The padded back of a show figure keeps its shape over steel hoops. The rearmost hoop needs a prop on each side, near its top.

- The prop stands on a level steel deck, 4 mm thick. Take the centre of its foot as the datum.
- The hoop is 8 mm steel rod in an upright plane across the body. The prop meets its centre line 176 mm above the datum and 21.5 mm toward the middle.
- The prop passes in front of the hoop and touches it.
- It carries padding and a hand pressed on the back: allow 100 N downward. A separate cross stay takes the fore-and-aft tug of the tail's skin.
- Left and right should be the same piece.
- Hidden, indoors; 60 a year.

Foot and hoop are 177.6 mm apart, and the line between them leans 7° from upright. The strut is therefore a straight rod with its foot sawn at 7°, so it stands flat on the deck and can be welded all round. It is 180 mm long on its axis, which carries it a little past the hoop's centre line for the weld where the two rods touch.

At 6 mm diameter it buckles, taken as hinged at both ends, at about π² x 210,000 x 63.6 / 178² = 4.2 kN. That is far above 100 N.

S235 rod welds to both neighbours. The other end is cut square, so turning the rod about its own axis makes it fit either side, and one saw setting serves both.

The model, in build123d:

```python
"""Trunk strut 1, drawn along z from the centre of its foot; in place, z leans 7 degrees from upright, toward the middle."""

import math
from bisect import bisect
from collections import namedtuple
from build123d import *

HIP_Z = 1260
TURN_X, NECK_YAW = 900, -28  # neck turn; at mid-swing the neck points to the right
NOD = (100, 1035.5)
TAIL_X, TAIL_PITCH = -300, 500  # sway axis, and from each hinge to the next
TAIL_YAWS = (8, 7, 7)  # the tail's curve at mid-swing
WALL = 26
HEAD_WALL = 24
TAIL_WALL = 20
LEG_WALL = 20
BODY = [(-1868, 946, 962, 8), (-1845, 937, 976, 19), (-1700, 945, 1020, 36), (-1500, 970, 1090, 56), (-1300, 988, 1160, 80),
        (-1050, 1015, 1250, 103), (-800, 1042, 1358, 130), (-550, 1048, 1455, 162), (-300, 1020, 1527, 205), (-150, 955, 1574, 228),
        (0, 890, 1624, 245), (180, 855, 1646, 280), (330, 830, 1626, 300), (470, 808, 1574, 295), (600, 788, 1504, 270),
        (740, 768, 1414, 232), (830, 785, 1350, 210), (900, 830, 1326, 195), (1000, 900, 1324, 172), (1150, 945, 1332, 155),
        (1250, 957, 1334, 151), (1360, 964, 1344, 150), (1470, 965, 1372, 154)]
RIGHT_LEG = [(58, -452, -208, 215, 122), (150, -450, -212, 215, 119), (230, -448, -214, 215, 114), (340, -458, -175, 215, 124),
             (450, -392, -130, 215, 114), (600, -355, -22, 215, 130), (750, -300, 72, 215, 136), (900, -238, 140, 215, 138),
             (1050, -225, 138, 197, 156), (1200, -225, 124, 179, 163), (1330, -204, 114, 163, 155), (1440, -168, 104, 150, 127), (1520, -80, 40, 140, 40)]
LEFT_LEG = [(58, 298, 542, 215, 122), (150, 301, 539, 215, 119), (230, 305, 535, 215, 114), (340, 295, 545, 215, 120),
            (450, 288, 528, 215, 112), (600, 222, 520, 215, 122), (750, 178, 520, 215, 132), (900, 85, 470, 215, 138),
            (1050, -80, 370, 197, 156), (1200, -185, 260, 179, 166), (1330, -200, 170, 163, 155), (1440, -168, 110, 150, 127), (1520, -80, 40, 140, 40)]
RIGHT_LEG_MARKS = [(14, 36, (-90, 1420), (-130, 1200), (-110, 960)), (-13, 26, (-20, 1400), (-55, 1180), (-45, 930)), (12, 36, (40, 1380), (15, 1150), (25, 900)),  # thigh muscles
                   *[(-4, 15, (-220 - 30 * k, 850 - 62 * k), (60 - 36 * k, 790 - 62 * k)) for k in range(6)],  # wrinkles of knee and shin
                   *[(-3, 15, (-80, 1000 + 62 * k), (10, 940 + 62 * k), (130, 920 + 62 * k)) for k in range(5)],  # and of the thigh
                   *[(-4, 15, (-440, 290 - 50 * k), (-210, 270 - 45 * k)) for k in range(2)]]
LEFT_LEG_MARKS = [(14, 36, (-90, 1420), (-50, 1200), (120, 960)), (-13, 26, (-20, 1400), (40, 1180), (220, 930)), (12, 36, (50, 1380), (150, 1150), (330, 900)),
                  *[(-4, 15, (220, 790 - 62 * k), (500, 810 - 62 * k)) for k in range(6)],
                  *[(-3, 15, (150 - 50 * k, 900 + 56 * k), (420 - 42 * k, 960 + 56 * k)) for k in range(5)],
                  *[(-4, 15, (310, 290 - 50 * k), (530, 270 - 45 * k)) for k in range(2)]]
LEGS = {-1: (RIGHT_LEG, RIGHT_LEG_MARKS), 1: (LEFT_LEG, LEFT_LEG_MARKS)}
FOLD_SINK = 14
BASE_TUBE = (50, 3)
POST_TUBE = (60, 2.5)
TRUSS_TUBE = (30, 2)
NECK_TUBE = (40, 2)
TIP_TUBE = (20, 1.5)
TAIL_TUBES = (TRUSS_TUBE, (25, 1.5), TIP_TUBE)
THICK = 6
HOOP_ROD = 6
PLAIN_RODS, ROOT_RODS = (HOOP_ROD, HOOP_ROD), (8, 12)  # a hoop and its stay; those on each side of the tail's root bend its fold at every swing
SOLE_T = 12
FOOT_T = 8
SOLE_Z = THICK + BASE_TUBE[0]
POST_Z = (SOLE_Z + SOLE_T + FOOT_T, HIP_Z - POST_TUBE[0] / 2)
TRUSS_Y, LOWER_Z, UPPER_Z = 75, 965, POST_Z[1] - TRUSS_TUBE[0] / 2
TRUSS_HALF = TRUSS_TUBE[0] / 2
TRUSS_SIDE = TRUSS_Y + TRUSS_HALF
DECK_Z = 1350
FLANGE_AT = (600, 1150)
NECK_SLOPE = math.degrees(math.atan2(FLANGE_AT[1] - NOD[1], FLANGE_AT[0] - THICK - NOD[0]))
KNUCKLE = (30, 39)
FORK_BACK = 28
TAIL_Z, TAIL_HUB, TIP_END = (1275, 1222, 1055), (35, 76), (290, 1008)  # spine heights at the three hinges; root block; end of the last spine


def polar(radius, angle, about=(0, 0)):
    return (about[0] + radius * math.cos(math.radians(angle)), about[1] + radius * math.sin(math.radians(angle)))


def heading(a, b):
    return math.degrees(math.atan2(b[1] - a[1], b[0] - a[0]))


def less(point, origin):
    return (point[0] - origin[0], point[1] - origin[1])


def row_at(rows, key):
    """The row at key, on curves that pass through the given rows and never overshoot them."""
    k = min(max(bisect([r[0] for r in rows], key) - 1, 0), len(rows) - 2)

    def rate(i, c):
        i = min(max(i, 0), len(rows) - 2)
        return (rows[i + 1][c] - rows[i][c]) / (rows[i + 1][0] - rows[i][0])

    def slope(i, c):
        p, q = rate(i - 1, c), rate(i, c)
        return 2 * p * q / (p + q) if p * q > 0 else 0

    h = rows[k + 1][0] - rows[k][0]
    t = (key - rows[k][0]) / h
    return [(1 + 2 * t) * (1 - t) ** 2 * rows[k][c] + t * (1 - t) ** 2 * h * slope(k, c) + t * t * (3 - 2 * t) * rows[k + 1][c] + t * t * (t - 1) * h * slope(k + 1, c)
            for c in range(1, len(rows[0]))]


NECK = Pos(TURN_X, 0, 0) * Rot(0, 0, NECK_YAW)
TAILS = [Pos(TAIL_X, 0, 0) * Rot(0, 0, 180 + TAIL_YAWS[0])]
for yaw in TAIL_YAWS[1:]:
    TAILS.append(TAILS[-1] * Pos(TAIL_PITCH, 0, 0) * Rot(0, 0, yaw))


def front_view(x=0):
    """x to the animal's left, y up, z forward."""
    return Plane.YZ.offset(x).location


Hoop = namedtuple("Hoop", "place width height stay rod stay_rod", defaults=PLAIN_RODS)  # half sizes of the centre line; the stay's height above the middle; diameters


def body_hoop(frame, x, u, wall, stay_z, rods=PLAIN_RODS):
    low, high, half = row_at(BODY, u)
    inset = wall + rods[0] / 2
    return Hoop(frame * front_view(x) * Pos(0, (low + high) / 2), round(half - inset), round((high - low) / 2 - inset), stay_z - (low + high) / 2, *rods)


def trunk_hoop(x, rods=PLAIN_RODS):
    return body_hoop(Location(), x, x, WALL, UPPER_Z - TRUSS_HALF - rods[1] / 2, rods)


def spine_ends(k):
    """Side view of the spine tube of tail segment k."""
    start = (FORK_BACK + THICK if k else TAIL_HUB[0] / 2, TAIL_Z[k])
    return start, (TAIL_PITCH - KNUCKLE[0] / 2, TAIL_Z[k + 1]) if k < 2 else TIP_END


def beside(a, b, x, offset):
    """The height at x of a line that runs offset above the line from a to b."""
    return a[1] + (b[1] - a[1]) * (x - a[0]) / (b[0] - a[0]) + offset / math.cos(math.radians(heading(a, b)))


def tail_hoop(k, x, rods=PLAIN_RODS):
    on_spine = beside(*spine_ends(k), x + sum(rods) / 2, (TAIL_TUBES[k][0] + rods[1]) / 2)
    return body_hoop(TAILS[k], x, TAIL_X - k * TAIL_PITCH - x, TAIL_WALL, on_spine, rods)


def neck_hoop(x, clear=0):
    hoop = body_hoop(NECK, x, TURN_X + x, HEAD_WALL, beside(NOD, polar(1, NECK_SLOPE, NOD), x + HOOP_ROD, -(NECK_TUBE[0] + HOOP_ROD) / 2))
    return hoop._replace(width=hoop.width - clear)


def leg_hoop(side, z):
    back, front, out, half = row_at(LEGS[side][0], z)
    inset = LEG_WALL + HOOP_ROD / 2
    return Hoop(Pos((back + front) / 2, side * out, z), round((front - back) / 2 - inset), round(half - inset), side * (POST_TUBE[0] + HOOP_ROD) / 2)


HOOPS = {"Trunk": [trunk_hoop(-180, ROOT_RODS), *[trunk_hoop(x) for x in (-60, 240, 585, 705, 840)]],
         "Neck": [neck_hoop(x, FOLD_SINK) for x in (266, 440)],  # a guard that keeps the loose pleats off crank and springs
         "Tail": [tail_hoop(0, 240, ROOT_RODS), *[tail_hoop(k, x) for k, x in ((0, 375), (1, 162), (1, 375), (2, 115), (2, 260))]],
         "Leg": [leg_hoop(side, z) for side in (-1, 1) for z in (700, 480)]}
STRUTS = [(0, (70, DECK_Z), 90, 70), (1, (88, DECK_Z), 90, 70), (2, (TRUSS_Y, POST_Z[1]), 90, 85), (3, (TRUSS_Y, POST_Z[1]), 90, 85), (4, (TRUSS_Y, POST_Z[1]), 90, 80),
          (2, (TRUSS_SIDE, LOWER_Z), 0, -39), (3, (TRUSS_SIDE, LOWER_Z), 0, -29), (5, (TRUSS_SIDE, LOWER_Z), 0, -22)]


def oval_radii(width, height):
    """An oval of four quarter arcs: the radius at top and bottom, and at the sides."""
    shift = (height - width) / (2 - math.sqrt(2))
    return height - shift, width + shift


def oval_point(hoop, angle):
    """The point of a hoop's centre line that faces the given way."""
    top, side = oval_radii(hoop.width, hoop.height)
    c, s = polar(1, angle)
    if abs(s) > abs(c):
        return polar(top, angle, (0, math.copysign(1, s) * (hoop.height - top)))
    return polar(side, angle, (math.copysign(1, c) * (hoop.width - side), 0))


def strut_ends(k):
    """A strut stands on the frame, and laps the front of its hoop."""
    hoop, foot, _, angle = STRUTS[k]
    return less(foot, (0, HOOPS["Trunk"][hoop].place.position.Z)), oval_point(HOOPS["Trunk"][hoop], angle)


def strut_mitre(k):
    return round(abs(heading(*strut_ends(k)) - STRUTS[k][2]))


k = 0

with BuildPart() as part:
    Cylinder(HOOP_ROD / 2, 2 * round(math.dist(*strut_ends(k)) + 2))
    split(bisect_by=Plane.XY.rotated((0, strut_mitre(k), 0)))

result = part.part
```
